In a spring-applied motor brake this plate is pushed against a friction disc by six springs, 373 N in all, and drawn back 0.12 mm by an electromagnet. Angles are taken about the motor's axis: three fixed 6 mm posts stand on 37.5 mm radius at 30, 150 and 270 degrees and must stop the plate turning under 4.1 N m; the disc's lining runs from 29 to 34 mm radius; 5.5 mm springs press on 37.5 mm radius at 0, 48, 132, 180, 228 and 312 degrees; and about 1 mWb crosses from a pole ring outside 67 mm diameter to one inside 51 mm. A 35 mm bearing must pass through during assembly, a cable duct lies across the top at 35 mm above the axis, the housing round it is 90 mm across, and 20,000 are built a year.

Since the plate closes a magnetic circuit, it has to be soft steel; S235 is cheap and blanks well. Thickness follows from the flux: at 25.5 mm radius, 3.8 mm gives 609 mm² of section, so 1 mWb makes about 1.6 T. A much thinner plate would saturate and weaken the pull.

The outside is 84 mm, to cover the outer pole and all six springs. A flat at 34.5 mm clears the duct by 0.5 mm, and the 36 mm bore lets the bearing through.

Three notches, open outward, slide on the posts. They are 6.1 mm wide, so the plate moves freely yet can turn by only 0.15 degrees. Each post takes about 36 N. The notches end just outside the lining, so the rubbing face is unbroken.

The notches are broached after blanking for this fit, and both faces are ground, because the plate's thickness is part of the air gap.

The part in CadQuery (millimetres):

```python
"""Brake armature. Three radial notches slide on the spacers and take the torque. stock: in each notch, before it is broached."""

import math
import cadquery as cq

BRAKE_D = 84
BRAKE_FLAT = 34.5
BRAKE_R = 37.5
POLE_BORE = 36
ARMATURE_T = 3.8
SPACERS = 3
SPACER_ANGLE = 30
SPACER_D = 6
SPACER_PLAY = 0.1
NOTCH_R = BRAKE_R - 0.4
stock = 0

notch_w = SPACER_D + SPACER_PLAY - 2 * stock

armature = (
    cq.Workplane("XY")
    .circle(BRAKE_D / 2)
    .extrude(ARMATURE_T)
    .moveTo(0, BRAKE_FLAT + BRAKE_D / 2)
    .rect(BRAKE_D, BRAKE_D)
    .cutBlind(ARMATURE_T)
    .polarArray(NOTCH_R + SPACER_D, SPACER_ANGLE, 360, SPACERS)
    .slot2D(2 * SPACER_D + notch_w, notch_w)
    .cutBlind(ARMATURE_T)
)

armature = (
    armature.edges("|Z")
    .filter(
        lambda e: abs(math.hypot(e.Center().x, e.Center().y) - BRAKE_D / 2) < 0.01
        and abs(e.Center().y) > 1
    )
    .fillet(1 + stock)
    .moveTo(0, 0)
    .circle(POLE_BORE / 2)
    .cutBlind(ARMATURE_T)
)

result = armature
```
